The rear of a delivery robot has a bay for switches and a charging socket, and its floor, its divider and the support for its panels' lower edges are still missing; 300 sets are wanted a year. Datum is the flat top of the plastic skirt, in the middle of the bay and level with the shell's outer face. That flat runs only from 13 to 40 mm in; nearer the outside, nothing lies right under the floor. The shell's opening is 117 mm wide and ends 102 mm up. Two steel panels, 1.9 mm thick, hang to 5 mm above the skirt: the left one's face lies 25 mm in and its edge 19.5 mm left, the right one's face 18 mm in and its edge 14.5 mm left. The left panel has a 3.4 mm hole 24 mm left and 9.5 up, for a 2.9 × 9.5 tapping screw. A door may later hook into two slots of 20 × 3 mm, 45.5 mm to each side and 5.3 in. Fingers press on the panels; the skirt is ABS.

Floor, ledges, screw lug and divider stand at different depths, which would take several cemented pieces or an expensive mould. One ABS print does it at this volume without a tool, and it cements to the ABS skirt. It is printed standing on its underside, so the divider and ledges rise straight up.

The floor is 4 mm thick and 115 mm wide, 1 mm short of the opening at each side, with the two door slots cut through. Behind each panel a ledge 4.5 mm thick and 7 high catches the lower edge after 0.5 mm when someone presses a switch.

The divider is 3 mm thick and passes between the panels with 1 mm to each. It rises 106 mm, past the opening's top, so its end is hidden.

Behind the left panel's hole a lug 9 mm wide touches the sheet. Its 2.2 mm pilot hole gives the screw 7.6 mm of grip.

CAD program (FreeCAD, mm):

```python
"""Bay sill. The origin is the robot's, on the ground under its middle; the brief's datum lies at (0, -268, 60). x runs to the right, y into the bay and z up."""

import FreeCAD as App
import Part
from FreeCAD import Vector

SHEET = 1.9
FLOOR_Z = 70
STANDOFF_SKIRT = 10
BASE_REAR_Y = -268
FIT = 0.3  # from the shell's outer face in to the floor's outer edge
BAY_W = 117
BAY_TOP = 162
SILL_Z = 64
DIVIDER_X, DIVIDER_T, BAY_PLAY = -17, 3, 1
LEDGE_T, LEDGE_H, LEDGE_GAP = 4.5, 7, 0.5  # back the panels' lower edges
SWITCH_PANEL_Y = -243
SOCKET_PANEL_Y = -250
FOOT_SCREW_X = -24
FOOT_SCREW_Z = 69.5
FOOT_SCREW_L = 9.5
FOOT_PILOT = 2.2
FOOT_LUG = 9
SKIRT_Z1 = FLOOR_Z - STANDOFF_SKIRT
SIDES = (-1, 1)


def prism(corners, x0, x1):
    """A solid from x0 to x1 whose section has the corners (y, z)."""
    points = [Vector(x0, y, z) for y, z in corners]
    return Part.Face(Part.makePolygon(points + points[:1])).extrude(Vector(x1 - x0, 0, 0))


def slot(x, y, z, length, width, height):
    """An upright solid slot along x, centred on (x, y), with its underside at z."""
    r = width / 2
    c = length / 2 - r
    a, b = Vector(x - c, y - r, z), Vector(x + c, y - r, z)
    d, e = Vector(x + c, y + r, z), Vector(x - c, y + r, z)
    wire = Part.Wire([
        Part.LineSegment(a, b).toShape(),
        Part.Arc(b, Vector(x + length / 2, y, z), d).toShape(),
        Part.LineSegment(d, e).toShape(),
        Part.Arc(e, Vector(x - length / 2, y, z), a).toShape(),
    ])
    return Part.Face(wire).extrude(Vector(0, 0, height))


outer_y, inner_y, half = BASE_REAR_Y + FIT, SWITCH_PANEL_Y + FOOT_SCREW_L + 1, BAY_W / 2 - BAY_PLAY

sill = Part.makeBox(2 * half, inner_y - outer_y, SILL_Z - SKIRT_Z1, Vector(-half, outer_y, SKIRT_Z1))
corner_edges = [e for e in sill.Edges
                if abs(e.CenterOfMass.y - outer_y) < 1e-3 and abs(abs(e.CenterOfMass.x) - half) < 1e-3]
sill = sill.makeFillet(1, corner_edges)
for side in SIDES:  # for the tabs of a door
    sill = sill.cut(slot(side * (BAY_W / 2 - 13), outer_y + 5, SKIRT_Z1 - 1, 20, 3, SILL_Z - SKIRT_Z1 + 2))

parts = []
for side, panel_y in zip(SIDES, (SWITCH_PANEL_Y, SOCKET_PANEL_Y)):
    y, top = panel_y + SHEET + LEDGE_GAP, SILL_Z + LEDGE_H
    x0, x1 = sorted((DIVIDER_X, side * half))
    parts.append(prism([(y, SILL_Z), (y + LEDGE_T, SILL_Z), (y + LEDGE_T, top), (y + 1, top), (y, top - 1)], x0, x1))

foot_y = SOCKET_PANEL_Y - 8
divider = prism(
    [(foot_y, SILL_Z), (SWITCH_PANEL_Y + 3, SILL_Z), (SWITCH_PANEL_Y + 3, BAY_TOP + 4), (foot_y - 3, BAY_TOP + 4)],
    DIVIDER_X - DIVIDER_T / 2, DIVIDER_X + DIVIDER_T / 2)
top_edges = [e for e in divider.Edges
             if abs(e.CenterOfMass.z - (BAY_TOP + 4)) < 1e-3 and abs(e.CenterOfMass.x - DIVIDER_X) < 1e-3]
parts.append(divider.makeFillet(2, top_edges))

y, top = SWITCH_PANEL_Y + SHEET, FOOT_SCREW_Z + FOOT_LUG / 2
parts.append(prism([(y, SILL_Z), (inner_y, SILL_Z), (inner_y, top), (y + 1, top), (y, top - 1)],
                   FOOT_SCREW_X - FOOT_LUG / 2, FOOT_SCREW_X + FOOT_LUG / 2))

sill = sill.multiFuse(parts).removeSplitter()
sill = sill.cut(Part.makeCylinder(FOOT_PILOT / 2, 2 * FOOT_SCREW_L,
                                  Vector(FOOT_SCREW_X, SWITCH_PANEL_Y, FOOT_SCREW_Z), Vector(0, 1, 0)))

result = sill
Part.show(result)
```
